How deep a gripper's needles go is set by this screw. It travels with the needle carrier and ends the stroke by hitting the front face of an aluminium barrel, with up to 73 N, every cycle.

Take the face that hits the barrel as datum.

- The carrier's flange is 5.5 mm thick and tapped M6 × 1. At zero depth its inner face stands 18.5 mm from the barrel when the screw touches; at the deepest setting, 3.5 mm.
- An M6 lock nut, 3 mm high, sits on the flange's outer side.
- The carrier's floor runs parallel to the screw, 4 mm from its axis.
- The setter reaches only the outer end, with a hand key. The screw may be fitted from the barrel side before the carrier is mounted.

Lint and damp air, 5 to 60 °C. 1,000 a year.

Two settings fix the length. At zero depth the screw must span 18.5 mm of gap, 5.5 mm of flange and 3 mm of nut, 27 mm in all; it is 27.3 mm long. At the deepest setting only 3.5 mm of gap is left, so the head is 3.5 mm high and rests against the flange.

The head is 7 mm in diameter. It spreads the blow over more of the soft barrel than the bare thread would, clears the carrier's floor by 0.5 mm, and cannot be wound out through the flange.

The screw is turned from 303 stainless, which cuts easily and resists damp. A relief of 4.6 mm behind the head lets the thread finish cleanly; at 73 N it sees 73 / 16.6 = 4.4 MPa. The outer end has a broached 3 mm hexagon socket.

The model, in OpenSCAD:

```openscad
// Stop screw. z = 0 is the face that meets the barrel.

$fn = 96;

LEAD = 0.3;  // lead-in on small bores and shaft ends
POINT = 140;  // angle of the drills
ROD_STANDOUT = 3.5;  // the head's height: the gap from barrel to flange at the deepest setting
STOP_THREAD = 6;
STOP_LENGTH = 27.3;
STOP_HEAD = 7;
STOP_CHAMFER = 0.7;
STOP_RELIEF = 4.6;
STOP_RELIEF_WIDTH = 1.5;
STOP_SOCKET = 3;  // across flats
STOP_SOCKET_DEPTH = 3;
STOP_PILOT = 3.1;
STOP_PILOT_DEPTH = 3.6;
eps = 0.01;

function cone_depth(diameter, angle = POINT) = diameter / 2 / tan(angle / 2);

// The room of a drilled hole from z = 0 down, with the drill's point.
module drilling(diameter, depth, point = POINT) {
    r = diameter / 2;
    rotate_extrude()
        polygon([
            [0, eps],
            [r, eps],
            [r, -depth],
            [0, -depth - cone_depth(diameter, point)]
        ]);
}

module body() {
    rotate_extrude()
        polygon([
            [0, 0],
            [STOP_HEAD / 2 - LEAD, 0],
            [STOP_HEAD / 2, LEAD],
            [STOP_HEAD / 2, ROD_STANDOUT],
            [STOP_RELIEF / 2, ROD_STANDOUT],
            [STOP_RELIEF / 2, ROD_STANDOUT + STOP_RELIEF_WIDTH],
            [STOP_THREAD / 2, ROD_STANDOUT + STOP_RELIEF_WIDTH],
            [STOP_THREAD / 2, STOP_LENGTH - STOP_CHAMFER],
            [STOP_THREAD / 2 - STOP_CHAMFER, STOP_LENGTH],
            [0, STOP_LENGTH]
        ]);
}

module socket() {
    drilling(STOP_PILOT, STOP_PILOT_DEPTH);
    translate([0, 0, -STOP_SOCKET_DEPTH])
        cylinder(r = STOP_SOCKET / 2 / cos(30), h = STOP_SOCKET_DEPTH + eps, $fn = 6);
}

difference() {
    body();
    translate([0, 0, STOP_LENGTH])
        socket();
}
```
